- Sliding pad between a forklift's carriage and the frame that shifts its forks sideways. It is a wear part, changed by depot fitters.
- Datum: the top edge of the carriage's bar, and a point 180 mm from the truck's middle.
- Bar: 30 thick. Two 8 mm dowels stand 4 above it, 80 either side of the datum point; their pitch may be 0.14 out.
- Sliding channel: 40 wide inside, its roof 5 above the bar, its legs reaching 45 below the bar's top. It moves ±200 and then still covers the bar out to 305 from the truck's middle.
- Worst load on one pad: 18 kN down, 34 kN against the bar's rear face, at 80 mm/s, greased.
- 0 to 40 °C; 400 a year.

Load comes from above and from behind, so the pad straddles the bar as a channel. Acetal slides well on greased steel and wears before the steel does.

Walls of 4.8 mm leave 0.2 mm to the sliding channel on each side and above. The pad is 240 mm long and ends 300 from the truck's middle, so it stays covered at full shift. Legs 35 mm deep bear 34 kN at about 4 MPa.

Two tight holes would not fit every pad. Acetal also grows 0.016 mm a kelvin more than steel over the dowels' 160 mm, or 0.31 for 20 K. So one hole is 7.9 mm and presses on its dowel. The other is a slot, 10 x 8.4, with 1 mm free either way.

The section is milled from square bar, and the slot in the same set-up.

The part in FreeCAD (millimetres):

```python
"""Upper pad."""

import FreeCAD as App
import Part
from FreeCAD import Vector


def symmetric(*half):
    """The corners of an outline that is mirrored about u = 0."""
    return [*half, *[(-c[0], *c[1:]) for c in reversed(half)]]


PAD_WALL = 4.8
PAD_LENGTH = 240
PAD_PITCH = 160
PAD_SLOT = (10, 8.4)  # an upper pad is pressed on one dowel; the other stands in this slot, so that any pad fits and can grow with warmth
UPPER_PAD = symmetric((15, 0), (15, -35), (15 + PAD_WALL, -35), (15 + PAD_WALL, PAD_WALL))

points = [Vector(u, v, -PAD_LENGTH / 2) for u, v in UPPER_PAD]
pad = Part.Face(Part.makePolygon(points + points[:1])).extrude(Vector(0, 0, PAD_LENGTH))

hole = Part.makeCylinder(7.9 / 2, PAD_WALL + 2, Vector(0, -1, PAD_PITCH / 2), Vector(0, 1, 0))

radius = PAD_SLOT[1] / 2
top = -PAD_PITCH / 2 + PAD_SLOT[0] / 2
bottom = -PAD_PITCH / 2 - PAD_SLOT[0] / 2
a = Vector(radius, -1, bottom + radius)
b = Vector(radius, -1, top - radius)
c = Vector(-radius, -1, top - radius)
d = Vector(-radius, -1, bottom + radius)
slot_wire = Part.Wire([
    Part.LineSegment(a, b).toShape(),
    Part.Arc(b, Vector(0, -1, top), c).toShape(),
    Part.LineSegment(c, d).toShape(),
    Part.Arc(d, Vector(0, -1, bottom), a).toShape(),
])
slot = Part.Face(slot_wire).extrude(Vector(0, PAD_WALL + 2, 0))

result = pad.cut(hole).cut(slot)
Part.show(result)
```
